Middle tier of a slim servo, clamped between a cup and a gear cover. Origin: mid-length, mid-thickness, lower seam (mm).
- Outline 30 × 10, corners R1; upper seam z 11.4
- Motor Ø10, x −6.85, from below; front face z 8.4, centring bush Ø3.5; its pinion Ø2.88 passes through the bush's hole, up to z 10.7
- Gear pin Ø1.2, x −2.35: thrust face z 9.95, wheel Ø7.2 above, another of Ø7.8 from z 11.28
- Gear pin Ø1.5, x 2.75: thrust face z 10.55, wheel Ø8.1 above; 170 N at stall
- Bearing Ø7 × 2.5, x 8.6, underside z 7.95; 150 N
- Sensor below it: body Ø7 × 3.5, face z 6.6, pilot Ø5, M1.4 screws at x 4, y ±2.2
- Board 13.8 × 0.8, from x −0.9, centred on y 1, top edge z 2.5
- Case screws M1.4 at ±13.7, ±3.7
- Cover sockets Ø8.7 at x −8.6, Ø9.2 at x 8.6; cup bay 8.4 wide, x −1.1 (corners R2.2) to 13.1 (corners R3)
- Gear centres within 0.02 circles
- 5,000 a year

Every gear centre depends on this piece, so it is milled from 6061-T6: motor bore and bay from below, then all gear centres from above in one set-up.

A 10 mm motor leaves no wall in a 10 mm case. The 10.05 bore therefore opens into a 3 mm window in each face, with edges 0.2 thick instead of a ragged breakthrough. Five grooves, 0.2 deep, ring the outside. The lower four stop at a land 7.3 wide, since they would cut through those edges; the top one passes above the motor.

The thin pin stands over the motor's rim, so its seat is 1.25 deep on a 0.3 floor. The loaded pin gets 3.2. Both seats are 0.01 tight. The bearing is pressed into its seat from above, onto a shoulder round the sensor's pilot hole.

Spigots 1.9 high enter the cover's sockets and lips 1 high enter the cup, each with 0.03 of play per side and a 0.3 lead-in.

CAD program (build123d, mm):

```python
"""Middle case. Grooved middle case with the gear deck; z = 0 is its lower seam.

The constants that end in _Z count from the servo's foot, 21.6 below that seam (MIDDLE_Z).
"""

from collections import namedtuple
from math import sqrt
from build123d import *

CASE_L, CASE_W, CORNER_R = 30, 10, 1
LUG_DROP = 5.8
CUP_H = 15.8
MIDDLE_H = 11.4
MIDDLE_Z = LUG_DROP + CUP_H
GROOVES, GROOVE_W, GROOVE_DEPTH, GROOVE_PITCH, LAND_W = 5, 1, 0.2, 2.1, 7.3
GROOVE_RUNOUT_R = 3  # the grooves run out on the radius of the smallest slot cutter
WINDOW_W = 3
WINDOW_TOP_Z = 30
SCREW_D = 1.4
SCREW_X, SCREW_Y = 13.7, 3.7
SCREW_HOLE_D = 1.5
Gear = namedtuple("Gear", "module teeth shift tip_d stub_d pilot_d", defaults=(None, None))
FINE, COARSE, SHIFT = 0.3, 0.4, 0.45  # modules; pinions are shifted out and wheels in
MOTOR_PINION, WHEEL_A = Gear(FINE, 7, SHIFT, 2.88), Gear(FINE, 23, -SHIFT, 7.2)
PINION_BC, WHEEL_CD = Gear(FINE, 9, SHIFT, 3.5, 2.8, 2.45), Gear(FINE, 25, -SHIFT, 7.8)
PINION_D, OUTPUT_WHEEL = Gear(COARSE, 8, 0.5, 4.3, 3.4, 2.9), Gear(COARSE, 21, -0.375, 8.9)
LAST_SPREAD = 0.05  # the last pair's shifts part its axes by this much
STUB_NOSE = 0.1
THIN_WHEEL_W = 0.45
WHEEL_GAP = 0.15
END_PLAY = 0.03
RING_GAP = 0.1
PIN_1_D = 1.2
PIN_1_SEAT = 1.25
PIN_2_D = 1.5
PIN_2_SEAT = 3.2
PIN_PRESS = 0.01
PIN_CHAMFER = 0.1
OUTPUT_X = 8.6
PIN_2_X = OUTPUT_X - COARSE * (PINION_D.teeth + OUTPUT_WHEEL.teeth) / 2 - LAST_SPREAD
PIN_1_X = PIN_2_X - FINE * (PINION_BC.teeth + WHEEL_CD.teeth) / 2
MOTOR_X = PIN_1_X - FINE * (MOTOR_PINION.teeth + WHEEL_A.teeth) / 2
PIN_FLOOR_T = 0.3  # pin 1 stops on this floor, above the motor
PIN_1_Z = WINDOW_TOP_Z + PIN_FLOOR_T
DECK_Z = PIN_1_Z + PIN_1_SEAT
A_Z = DECK_Z + END_PLAY + STUB_NOSE
B_Z = A_Z + THIN_WHEEL_W + WHEEL_GAP
SHELF_Z = B_Z - STUB_NOSE - END_PLAY
PIN_2_Z = SHELF_Z - PIN_2_SEAT
UPPER_BEARING = dict(bore=5, inner=6, outer=8, d=9, w=2.5)  # MR95, the largest that the case takes
LOWER_BEARING = dict(bore=2.5, inner=3.8, outer=5.7, d=7, w=2.5)  # 692X
SEAT_PRESS = 0.01
UPPER_SEAT_D, LOWER_SEAT_D = (bearing["d"] - SEAT_PRESS for bearing in (UPPER_BEARING, LOWER_BEARING))
SHOULDER_Z = SHELF_Z - RING_GAP
LOWER_BEARING_Z = SHOULDER_Z - LOWER_BEARING["w"]
BUSH_D = 3.5
MOTOR_BORE_D = 10.05
BORE_MOUTH_W = 9
ROOM_W = 8.7
OUTPUT_ROOM_D = 9.2
ROOM_R = 1.6
SPIGOT_H, SPIGOT_X, REGISTER_PLAY = 1.9, 10, 0.03  # the spigots guide the cover before the pins enter it
LEAD_IN = 0.3
FIRST_WELL_D, WELL_D, PINION_WELL_D, BEARING_WELL_D = 7.5, 8.4, 4.5, 7.7
UPPER_BAY_X, UPPER_BAY_W, UPPER_BAY_TOP_Z, LIP_H, LIP_GAP = -0.3, 7.2, 28.2, 1, 4.6
BAY_X0 = -1.1
BAY_X1 = 13.1
BAY_W = 8.4
BAY_R0 = 2.2
BAY_R1 = 3
SENSOR_PILOT_D = 5
EAR_X = -4.6
EAR_Y = 2.2
BOARD_W = 13.8
BOARD_H = 17.6
BOARD_X, BOARD_Y, BOARD_Z = -0.9, 1, 6.5  # left edge, mid-plane and lower edge
SLOT_W = 1
SLOT_PLAY = 0.1
SCREWS = [(sx * SCREW_X, sy * SCREW_Y) for sx in (-1, 1) for sy in (-1, 1)]
EARS = [(OUTPUT_X + EAR_X, sy * EAR_Y) for sy in (-1, 1)]
SPIGOTS = [(-OUTPUT_X, ROOM_W - 2 * REGISTER_PLAY), (OUTPUT_X, OUTPUT_ROOM_D - 2 * REGISTER_PLAY)]
GROOVE_LEVELS = [MIDDLE_H / 2 + (k - (GROOVES - 1) / 2) * GROOVE_PITCH for k in range(GROOVES)]
RUNOUT_X = LAND_W / 2 + sqrt(GROOVE_RUNOUT_R**2 - (GROOVE_RUNOUT_R - GROOVE_DEPTH) ** 2)
UP = (Align.CENTER, Align.CENTER, Align.MIN)
DOWN = (Align.CENTER, Align.CENTER, Align.MAX)


def level(z):
    return Plane.XY.offset(z)


def bore_mouth(d, z, way):
    """The lead-in of a motor bore that opens at z, upward (1) or downward (-1)."""
    with BuildPart(mode=Mode.PRIVATE) as mouth:
        with Locations(Location((MOTOR_X, 0, z), (90 - 90 * way, 0, 0))):
            Cone(d / 2, d / 2 + LEAD_IN, LEAD_IN, align=DOWN)
            Box(CASE_L, BORE_MOUTH_W, CASE_W, mode=Mode.INTERSECT)
    return mouth.part


def pocket(x0, x1, width, r0, r1):
    """A pocket along x, with corner radius r0 at x0 and r1 at x1."""
    with BuildSketch(mode=Mode.PRIVATE) as outline:
        for x, inward, r in ((x0, 1, r0), (x1, -1, r1)):
            with Locations([(x + inward * r, y) for y in {r - width / 2, width / 2 - r}]):
                Circle(r)
            if 2 * r < width:
                with Locations((x + inward * r, 0)):
                    Rectangle(2 * r, width - 2 * r)
        with Locations(((x0 + r0 + x1 - r1) / 2, 0)):
            Rectangle(x1 - r1 - x0 - r0, width)
    return outline.sketch


shelf, motor_top = SHELF_Z - MIDDLE_Z, WINDOW_TOP_Z - MIDDLE_Z
with BuildPart() as middle:
    with BuildSketch():
        RectangleRounded(CASE_L, CASE_W, CORNER_R)
    extrude(amount=MIDDLE_H)
    # Cooling grooves; all but the top one stop at the land beside the window
    for z in GROOVE_LEVELS:
        with BuildSketch(level(z)):
            RectangleRounded(CASE_L + 2, CASE_W + 2, CORNER_R + 1)
            RectangleRounded(CASE_L - 2 * GROOVE_DEPTH, CASE_W - 2 * GROOVE_DEPTH, CORNER_R - GROOVE_DEPTH, mode=Mode.SUBTRACT)
            if z < GROOVE_LEVELS[-1]:
                with Locations((MOTOR_X, 0)):
                    Rectangle(2 * RUNOUT_X, 2 * CASE_W, mode=Mode.SUBTRACT)
                    with GridLocations(2 * RUNOUT_X, CASE_W + 2 * (GROOVE_RUNOUT_R - GROOVE_DEPTH), 2, 2):
                        Circle(GROOVE_RUNOUT_R)
        extrude(amount=GROOVE_W / 2, both=True, mode=Mode.SUBTRACT)
    # Spigots that locate the cover, and lips that locate the cup
    for x, d in SPIGOTS:
        with Locations((x, 0, MIDDLE_H)):
            Cylinder(d / 2, SPIGOT_H, align=UP)
    extrude(pocket(BAY_X0 + REGISTER_PLAY, BAY_X1 - REGISTER_PLAY, BAY_W - 2 * REGISTER_PLAY, BAY_R0 - REGISTER_PLAY, BAY_R1 - REGISTER_PLAY), -LIP_H)
    for end in (0, -1):
        chamfer(middle.faces().filter_by(Plane.XY).group_by(Axis.Z)[end].edges(), LEAD_IN)
    with Locations((0, 0, MIDDLE_H)):
        Box(2 * SPIGOT_X, CASE_W, SPIGOT_H, align=UP, mode=Mode.SUBTRACT)
    Box(CASE_L, LIP_GAP, LIP_H, align=DOWN, mode=Mode.SUBTRACT)
    # Motor bore with its windows and the hole that centres the front bush
    with Locations((MOTOR_X, 0)):
        Cylinder(MOTOR_BORE_D / 2, motor_top, align=UP, mode=Mode.SUBTRACT)
        Box(WINDOW_W, 2 * CASE_W, motor_top, align=UP, mode=Mode.SUBTRACT)
        Cylinder(BUSH_D / 2, MIDDLE_H, align=UP, mode=Mode.SUBTRACT)
    add(bore_mouth(MOTOR_BORE_D, 0, -1), mode=Mode.SUBTRACT)
    # Sensor bay, board slot and sensor threads
    with BuildSketch(level(-LIP_H)):
        add(pocket(UPPER_BAY_X, OUTPUT_X + UPPER_BAY_W / 2, UPPER_BAY_W, ROOM_R, UPPER_BAY_W / 2))
    extrude(amount=UPPER_BAY_TOP_Z - MIDDLE_Z + LIP_H, mode=Mode.SUBTRACT)
    with BuildSketch():
        with Locations((BOARD_X + BOARD_W / 2, BOARD_Y)):
            SlotCenterToCenter(BOARD_W - 2 * SLOT_PLAY, SLOT_W)
    extrude(amount=BOARD_Z + BOARD_H + SLOT_PLAY - MIDDLE_Z, mode=Mode.SUBTRACT)
    with Locations([(x, y, UPPER_BAY_TOP_Z - MIDDLE_Z) for x, y in EARS]):
        Cylinder(SCREW_D / 2, MIDDLE_H, align=UP, mode=Mode.SUBTRACT)
    # Wells for the first wheels, pin holes and the lower bearing's seat
    with BuildSketch(level(shelf)):
        with Locations(((PIN_1_X + PIN_2_X) / 2, 0)):
            SlotCenterToCenter(PIN_2_X - PIN_1_X, WELL_D)
        with Locations((OUTPUT_X, 0)):
            Circle(BEARING_WELL_D / 2)
    extrude(amount=MIDDLE_H, mode=Mode.SUBTRACT)
    for x, d, z in (
        (PIN_1_X, FIRST_WELL_D, DECK_Z),
        (MOTOR_X, PINION_WELL_D, DECK_Z),
        (PIN_1_X, PIN_1_D - PIN_PRESS, PIN_1_Z),
        (PIN_2_X, PIN_2_D - PIN_PRESS, PIN_2_Z),
        (OUTPUT_X, LOWER_SEAT_D, LOWER_BEARING_Z),
        (OUTPUT_X, SENSOR_PILOT_D, UPPER_BAY_TOP_Z),
    ):
        with Locations((x, 0, z - MIDDLE_Z)):
            Cylinder(d / 2, MIDDLE_H, align=UP, mode=Mode.SUBTRACT)
    for x, d, z, size in (
        (PIN_1_X, PIN_1_D - PIN_PRESS, DECK_Z, PIN_CHAMFER),
        (PIN_2_X, PIN_2_D - PIN_PRESS, SHELF_Z, PIN_CHAMFER),
        (OUTPUT_X, LOWER_SEAT_D, SHELF_Z, LEAD_IN),
    ):
        with Locations((x, 0, z - MIDDLE_Z)):
            Cone(d / 2, d / 2 + size, size, align=DOWN, mode=Mode.SUBTRACT)
    with Locations(SCREWS):
        Cylinder(SCREW_HOLE_D / 2, MIDDLE_H, align=UP, mode=Mode.SUBTRACT)

result = middle.part
```
